At the end of each quadcopter arm, this piece holds the motor and is also the landing leg. The datum is the floor under the motor's axis, x outward. The arm, a 14 mm tube, has its axis at z = 122 and ends at x = -19; a vertical 2 x 20 mm dowel at x = -33 fixes it, with glue.

The motor, 28 mm across, stands at z = 116 on a plate 3.04 mm thick and 30.1 mm across, with flats 25 mm apart parallel to x and M3 threads at (±7.5, ±9.5). Its cooling air leaves downward, and three leads with 4.6 mm connectors leave sideways and inward. Blades sweep above z = 139. The motor lifts 8.5 N and turns with 0.15 N m; a landing puts 45 N on the foot. The yearly need is 200.

Landing is the hard case, so the foot is set 14.5 to 18 mm inboard of the motor's axis, which shortens the lever on the arm. The leg is 8 mm thick and 35.5 mm wide at its knee, with three slanted windows to save mass. It is printed in PETG on its outer edge, so the layers run down the leg.

The sleeve is 22 mm across with a 14.4 mm bore. Four ribs centre the tube in the glue, and the bore runs 1 mm past the tube's end, so the dowel alone sets its position.

The motor sits in a cup of 30.5 mm bore, 1.25 mm clear all round, whose rim at z = 133.5 stays below the blades. Flats in the floor clock the plate. Its four screws come up on either side of the leg, where a driver reaches them. Two slots let the air out below, and an 8 x 5.2 mm side slot passes the connectors one by one.

CAD program (CadQuery, mm):

```python
"""Motor mount. Sleeve, motor cup and leg in one. Origin on the floor under the motor's axis."""

import math
import cadquery as cq

MOTOR_R = 292.5
ARM_Z = 122
TUBE_D = 14
TUBE_L = 264
TUBE_ROOT = 9.5  # from the quadcopter's centre to the tube's inner end; MOTOR_R runs from the same centre to the motor's axis
SLEEVE_D = 22
MOUTH_R = 1.2
SOCKET_BORE = TUBE_D + 0.1  # across the ribs' crests, reamed so that the tube slides in without shake
GLUE_LINE = 0.2  # a printed bore comes out small, which leaves 0.1 to 0.15
SLEEVE_BORE = TUBE_D + 2 * GLUE_LINE
RIB_D, RIB_SETBACK = 1.6, 2  # four ribs centre the tube in the sleeve's glue line
END_ROOM = 1  # beyond the tube's end in the sleeve, so that the dowel alone places it
LEAD_IN = 0.5
PIN_X = -33
PIN_L = 20
PIN_HOLE = 2.05
PIN_SUNK = 0.4
FIT = 0.2  # play at the motor plate's flats, a side, and the lead slot's height above the seat
M3_CLEAR = 3.4
CUP_D, CUP_BORE, CUP_Z, CUP_TOP = 36, 30.5, 110, 133.5
CUP_VENT_L, CUP_VENT_W, CUP_VENT_Y = 8, 3, 13.5
SEAT_Z = 116  # the motor's base
SLEEVE_L = 40.5
LEG_T, LEG_IN, LEG_OUT = 8, -18, 17.5
KNEE_Z, HEEL, TOE_W = 72, (-4.5, 14), 3.5
GUSSET_X, GUSSET_Z = -37, 91
WINDOW_SLOPE, WINDOW_R = 32, 0.8
LEG_WINDOWS = [(-11.5, 17, 57.5, 22), (-13, 12.5, 33, 17), (-14.5, 9, 14.5, 12.5)]  # inner edge, width, lowest corner, height
LEAD_SLOT_W, LEAD_SLOT_H = 8, 5.2  # passes the sleeved bullets one by one, so that a motor can be changed
LEAD_AT = (-5.8, 8.6)
LEAD_ANGLE = 140
LEAD_Z = 2.4
PLATE_FLATS = 25
PLATE_T = 3.04
PLATE_SCREW_X = 7.5
PLATE_SCREW_Y = 9.5


def polar(radius, angle):
    return radius * math.cos(math.radians(angle)), radius * math.sin(math.radians(angle))


def four(x, y):
    return [(x, -y), (x, y), (-x, y), (-x, -y)]


def across_arm(angle, origin):
    """The upright plane square to the direction at this angle from x, looking outward, its y up."""
    return cq.Plane(origin, xDir=(*polar(1, angle + 90), 0), normal=(*polar(1, angle), 0))


mouth = cq.Plane((-SLEEVE_L, 0, ARM_Z), xDir=(0, 1, 0), normal=(-1, 0, 0))
depth = TUBE_ROOT + TUBE_L + END_ROOM - MOTOR_R + SLEEVE_L

leg = (
    cq.Workplane("XZ", origin=(0, LEG_T / 2, 0))
    .polyline([(LEG_IN, 0), (LEG_IN + TOE_W, 0), HEEL, (LEG_OUT, KNEE_Z), (LEG_OUT, SEAT_Z), (GUSSET_X, SEAT_Z), (GUSSET_X, CUP_Z), (LEG_IN, GUSSET_Z)])
    .close()
    .extrude(LEG_T)
    .edges("|Y")
    .filter(lambda e: abs(e.Center().z - HEEL[1]) < 0.1 or abs(e.Center().z - GUSSET_Z) < 0.1)
    .fillet(2 * LEG_T)
)
for x, width, z, height in LEG_WINDOWS:
    rise = width * math.tan(math.radians(WINDOW_SLOPE))
    window = (
        cq.Workplane("XZ", origin=(0, LEG_T / 2, 0))
        .polyline([(x, z), (x + width, z + rise), (x + width, z + rise + height), (x, z + height)])
        .close()
        .extrude(LEG_T)
        .edges("|Y")
        .fillet(WINDOW_R)
    )
    leg = leg.cut(window)

cup = cq.Workplane("XY", origin=(0, 0, CUP_Z)).circle(CUP_D / 2).extrude(CUP_TOP - CUP_Z)
sleeve = cq.Workplane(mouth).circle(SLEEVE_D / 2).extrude(-(SLEEVE_L - CUP_D / 4))
ribs = (
    cq.Workplane(mouth)
    .workplane(offset=-RIB_SETBACK)
    .polarArray((SOCKET_BORE + RIB_D) / 2, 45, 360, 4)
    .circle(RIB_D / 2)
    .extrude(RIB_SETBACK - depth)
)
mount = (
    leg.union(cup)
    .union(sleeve)
    .faces("<X or >Z")
    .edges()
    .fillet(MOUTH_R)
    .faces("<X")
    .workplane(origin=(-SLEEVE_L, 0, ARM_Z))
    .cskHole(SLEEVE_BORE, SLEEVE_BORE + 2 * LEAD_IN, 90, depth)
    .union(ribs)
    .faces(">Z")
    .workplane(origin=(0, 0, CUP_TOP))
    .cskHole(CUP_BORE, CUP_BORE + 2 * LEAD_IN, 90, CUP_TOP - SEAT_Z)
)

# for the motor plate, with a lead-in on the flats that clock it
flat = PLATE_FLATS / 2 + FIT
side = [(flat, SEAT_Z - PLATE_T), (flat, SEAT_Z - LEAD_IN), (flat + LEAD_IN, SEAT_Z)]
pocket = (
    cq.Workplane("YZ")
    .polyline(side + [(-y, z) for y, z in reversed(side)])
    .close()
    .extrude(CUP_D, both=True)
    .intersect(cq.Workplane("XY").circle(CUP_BORE / 2).extrude(CUP_TOP))
)

# the plate's screws, and slots where the motor's cooling air leaves
screws = (
    cq.Workplane("XY", origin=(0, 0, CUP_Z))
    .pushPoints(four(PLATE_SCREW_X, PLATE_SCREW_Y))
    .circle(M3_CLEAR / 2)
    .extrude(SEAT_Z - CUP_Z)
)
vents = (
    cq.Workplane("XY", origin=(0, 0, CUP_Z))
    .pushPoints([(0, -CUP_VENT_Y), (0, CUP_VENT_Y)])
    .slot2D(CUP_VENT_L, CUP_VENT_W)
    .extrude(SEAT_Z - CUP_Z)
)

lead_slot = (
    cq.Workplane(across_arm(LEAD_ANGLE, (*LEAD_AT, SEAT_Z + LEAD_Z)))
    .center(0, LEAD_SLOT_H / 2 + FIT - LEAD_Z)
    .slot2D(LEAD_SLOT_W, LEAD_SLOT_H)
    .extrude(CUP_D / 2)
)
pin_hole = (
    cq.Workplane("XY", origin=(PIN_X, 0, ARM_Z + SLEEVE_D / 2))
    .circle(PIN_HOLE / 2)
    .extrude(-(PIN_SUNK + PIN_L))
)

result = mount.cut(pocket).cut(screws).cut(vents).cut(lead_slot).cut(pin_hole)
```
